We need a small link that floats behind each hip of a back-assist suit. From above, a nylon webbing 38 mm wide and 1.2 thick comes down, turns back through 180 degrees and rises again; it must slide freely as the wearer bends. From below, a woven elastic 38 mm wide and 1.5 thick loops through the link, and its two legs go down to the thigh.

Each strand of webbing pulls with up to 70 N, so the link carries 140 N, many times a day. Take the line round which the webbing turns as the datum. At full travel a sewn lap in the webbing comes down to 10 mm above it, and the link must stay below that.

People sit and lean on it through their clothes, so keep it flat and free of sharp edges. It meets sweat and a 40 °C wash. Quantity: 4,000 a year, two per suit.

A wheel on a pin would be thick to sit on, so this is a flat ring with two slots, and the bands slide on its bars. Acetal is slippery, doesn't mind washing, and moulds cheaply at 4,000 a year in a plain two-part tool.

The ring is 62 by 32 mm and 4 thick. Each slot is 44 mm long and 5 high with round ends, which leaves a straight 39 mm for the 38 mm bands. A 4 mm web keeps webbing and elastic apart. All outer and slot edges have a 1.8 mm radius, so the bars are nearly round where the bands turn.

The outer bars are 9 mm deep. With 140 N spread over the band and the bar's ends taken as free to turn, bending gives about 20 MPa at mid-span. The slots' ends are the critical place under repeated load and need a fatigue test. The cheeks beside them are 9 mm wide too.

The upper bar reaches 7 mm above the turning line, clear of the lap.

CAD program (CadQuery, mm):

```python
"""Moving pulley."""

import cadquery as cq

STRAP = 38
PULLEY_THICK, PULLEY_BAR, PULLEY_WEB, PULLEY_SLOT, PULLEY_CHEEK, PULLEY_EDGE = 4, 9, 4, 5, 9, 1.8
PULLEY_SPAN, PULLEY_DROP = STRAP + 1 + PULLEY_SLOT, 2 * PULLEY_SLOT + PULLEY_WEB + PULLEY_THICK  # both slots are alike, with round ends beside the band

ring = (
    cq.Workplane("XY", origin=(0, -PULLEY_DROP / 2, 0))
    .box(PULLEY_SPAN + 2 * PULLEY_CHEEK, PULLEY_DROP - PULLEY_THICK + 2 * PULLEY_BAR, PULLEY_THICK)
    .edges("|Z")
    .fillet(PULLEY_BAR)
    .faces(">Z")
    .workplane()
    .pushPoints([(0, side * (PULLEY_SLOT + PULLEY_WEB) / 2) for side in (1, -1)])
    .slot2D(PULLEY_SPAN, PULLEY_SLOT)
    .cutThruAll()
    .faces("|Z")
    .edges()
    .fillet(PULLEY_EDGE)
)

result = ring
```
